- Holds the pivot of a suspension rocker on top of a robot's flat base plate. 6,000 a year.
- Datum: plate top, directly below the pivot; x runs along the rocker.
- Pivot pin: 9.97 mm, across the rocker, 23.15 mm above the plate.
- Rocker: 26 wide, 28 over its bush flanges. It reaches 12 mm below the pivot and swings 10 degrees each way.
- Plate: M6 threads may go where they suit. Two 5 mm dowels stand at x = ±21, with up to 0.5 mm error in their distance. The rocker's heading must hold within about 0.2 degrees.
- Load: the rocker pulls up with 370 N. At a sill all of it can act 68 mm to one side, which is 25 N m across the rocker.
- Indoors, with damp from floor cleaning.

The 25 N m decides this part: over legs 31.6 mm apart, with half the lift added, it pulls one leg up with 980 N. A U bent from 3.04 mm S355 takes that if the screws stand close to the legs. Four M6 holes on 26 × 11.5 mm put each head 0.26 mm from the bend's inner radius. The lever to the leg is then 4.8 mm, and 54 mm of width sees 980 × 4.8/83 = 57 MPa. One row down the middle would more than double the lever.

So near a bend, laser-cut holes would distort; the screw holes are drilled after bending. The eyes are reamed in the same jig as the dowel hole, so that they line up.

One dowel has a round hole, the other a 6 × 5.15 mm slot. The slot takes up the pitch error, and its 0.15 mm of play over 42 mm keeps the heading. The 28.6 mm gap leaves the bushes 0.6 mm.

The part in CadQuery (millimetres):

```python
"""Pivot fork. The plate's top is z = 0; the pivot stands over x = 62, which is the brief's x = 0."""

import cadquery as cq

SIDES = (1, -1)

SHEET = 3.04
HEAVY = 6.35
CLEAR = {3: 3.4, 4: 4.5, 5: 5.5, 6: 6.6}  # ISO 273 clearance holes
CHASSIS_Z = 85
CHASSIS_TOP = CHASSIS_Z + HEAVY
WHEEL_D = 165
AXLE_Z = WHEEL_D / 2
PIVOT_X = 62
PIVOT_RISE = 32
PIVOT_Z = AXLE_Z + PIVOT_RISE
FORK_GAP = 28.6
FORK_L = 54
DOWEL_D = 5
FORK_PITCH = (26, 11.5)  # a row of screws close beside each leg takes its pull at a sill
FORK_DOWEL_X = [PIVOT_X - side * 21 for side in SIDES]
DOWEL_SLOT = (6, 5.15)  # takes up 0.5 in the dowels' distance, and holds the toe within 0.2 degrees


def channel(width, height, radius, z=0):
    """A block along the fork, with its two lower long edges rounded."""
    return (
        cq.Workplane("XY", origin=(PIVOT_X, 0, z))
        .box(FORK_L, width, height, centered=(True, True, False))
        .edges("|X and <Z")
        .fillet(radius)
    )


half, eye = FORK_GAP / 2 + SHEET, PIVOT_Z - CHASSIS_TOP

# sheet bent to a U, with an inner radius of its thickness
fork = (
    channel(2 * half, eye + 12, 2 * SHEET)
    .cut(channel(FORK_GAP, eye + 12, SHEET, z=SHEET))
    .edges("|Y and >Z")
    .fillet(3)
)

dowel = cq.Workplane("XY", origin=(FORK_DOWEL_X[0], 0, 0)).circle(DOWEL_D / 2).extrude(SHEET)
fork = fork.cut(dowel)  # H7, reamed in one jig with the eyes

# the second dowel only clocks the fork
slot = cq.Workplane("XY", origin=(FORK_DOWEL_X[1], 0, 0)).slot2D(*DOWEL_SLOT).extrude(SHEET)
fork = fork.cut(slot)

screws = (
    cq.Workplane("XY", origin=(PIVOT_X, 0, 0))
    .rarray(*FORK_PITCH, 2, 2)
    .circle(CLEAR[6] / 2)
    .extrude(SHEET)
)
eyes = cq.Workplane("XZ", origin=(PIVOT_X, 0, eye)).circle(10 / 2).extrude(half, both=True)
fork = fork.cut(screws).cut(eyes)

result = fork
```
